The setter of a sprue picker slides an air cylinder up or down in a clamp to suit each mould. A rule on the barrel lets the same height be found again.

- Datum: the cylinder's front face, measured along the barrel.
- Place: a recess in the barrel, 17.1 mm wide and 0.9 deep, from 28 to 616 mm. It is almost open at its ends: the cylinder's caps stand only 0.15 mm above its floor.
- The clamp slides over the rule with 0.15 mm to the barrel, so nothing may stand proud.
- Reading: through a notch in the clamp's cover, about 9 mm high. Over the setting range it moves from 97–106 to 342–351 mm.
- It must stay legible under oily hands and wiping.
- 300 a year.

Printed marks would wipe off, so the ticks are engraved. The rule is cut from 0.8 mm 5052 aluminium sheet and painted; the engraving is 0.3 mm deep and leaves 0.5 mm of metal.

At 0.8 mm thick it lies 0.1 mm below the barrel's face, but paint and glue must fit into that too. A usual powder coat of 0.07 mm and 0.05 of glue would stand 0.02 proud. So only the face is painted, with one thin wet coat of 0.03 mm, and a flat bar, as long as the rule and wider than the recess, is clamped on the barrel until the glue has set, so that the rule can't stand above its face. With 0.05 of thin liquid glue it lies 0.02 mm below. Sheet can come 0.05 thicker: the bar then squeezes the glue to 0.02 and leaves the rule flush. Either way the clamp passes over it. It is 16.5 mm wide and 587 long, with 0.3 mm free at each side and 0.5 at each end. The recess thus locates it sideways, and glue holds it. Lengthwise the caps' 0.15 mm steps are no stop, as the rule's edges have 0.2 mm chamfers: its lower end is set 28.5 mm from the front face before the glue grips.

Ticks stand every 5 mm. The notch shows 9 mm, so at least one is always in view. They run from 44 to 344 mm, so the last one still shows at the lowest setting. Every tenth tick is 12.5 mm long, the others 3.5, so steps of 50 mm can be counted at a glance. There are no figures: the setter counts from the long ticks.

CAD program (FreeCAD, mm):

```python
"""Y rule."""

import FreeCAD as App
import Part
from FreeCAD import Vector

Y_STROKE = 550
SCALE_EDGE = 0.2
Y_CAP = 28
Y_L = 94 + Y_STROKE
RULE_X = (-4.5, 12)


def break_edges(sheet, t, edge):
    """Chamfers the cut edges of sheet so thick on both sides; an edge of 0 leaves it as cut."""
    if not edge:
        return sheet
    return sheet.makeChamfer(edge, [e for e in sheet.Edges if e.Length > 2 * t])


def engrave(sheet, ticks, z):
    marks = [Part.makeBox(x1 - x0, 0.2, 0.3, Vector(x0, y - 0.1, z - 0.3)) for (x0, y), (x1, _) in ticks]
    return sheet.cut(Part.makeCompound(marks))


def y_ticks():
    return [((1.5 - RULE_X[1], 44 + 5 * k), ((14 if k % 10 == 0 else 5) - RULE_X[1], 44 + 5 * k)) for k in range(61)]


edge = SCALE_EDGE

rule = Part.makeBox(RULE_X[1] - RULE_X[0], Y_L - 2 * Y_CAP - 1, 0.8, Vector(-RULE_X[1], Y_CAP + 0.5, 0))
rule = break_edges(rule, 0.8, edge)
rule = engrave(rule, y_ticks(), 0.8)

result = rule
Part.show(result)
```
